A 120 g rate gyro, 62 × 50 mm in plan, must follow every movement of a flying camera's cradle without play. It stands above a block 92 × 32 mm in plan with a bar 6 mm thick along each long side, flush with the block's top, and this piece lifts it so that its overhanging edges stay clear of the bars. Two M3 × 35 screws, 44 mm apart on the block's long centre line, come down through 20 mm of gyro into threads 12 mm deep; the cradle works in rain, and ten are needed a year.

The gyro must not rock, so I put one solid plate under it instead of two loose spacers. Its outline is laser-cut from 8 mm 6061-T6. The two screw holes are drilled, because at under half the plate's thickness they are too narrow for a clean laser cut.

The thickness suits both the gap and the screws. It lifts the gyro 8 mm clear of the bars. Of each 35 mm screw, 20 mm lies in the gyro and 8 mm in the plate, so 7 mm remains in the block. That is over twice the screw's diameter, and the tip does not reach the bottom of the thread.

In plan the plate is 54 × 30 mm with 4 mm corners. It stays 1 mm inside the block's long edges, so it rests on the block alone and not on the bars. Two 3.4 mm holes, 44 mm apart, let the gyro's own screws hold the plate too.

CAD program (CadQuery, mm):

```python
"""Gyro riser."""

import cadquery as cq

CLEAR = {3: 3.4, 4: 4.5, 5: 5.5, 6: 6.6}
STILE_D = 32
GYRO_SCREW = 22
RISER_T = 8
BOTH = (1, -1)

result = (
    cq.Workplane("XY")
    .rect(2 * GYRO_SCREW + 10, STILE_D - 2)
    .extrude(RISER_T)
    .edges("|Z")
    .fillet(4)
    .faces(">Z")
    .workplane(origin=(0, 0, RISER_T))
    .pushPoints([(s * GYRO_SCREW, 0) for s in BOTH])
    .hole(CLEAR[3])
)
```
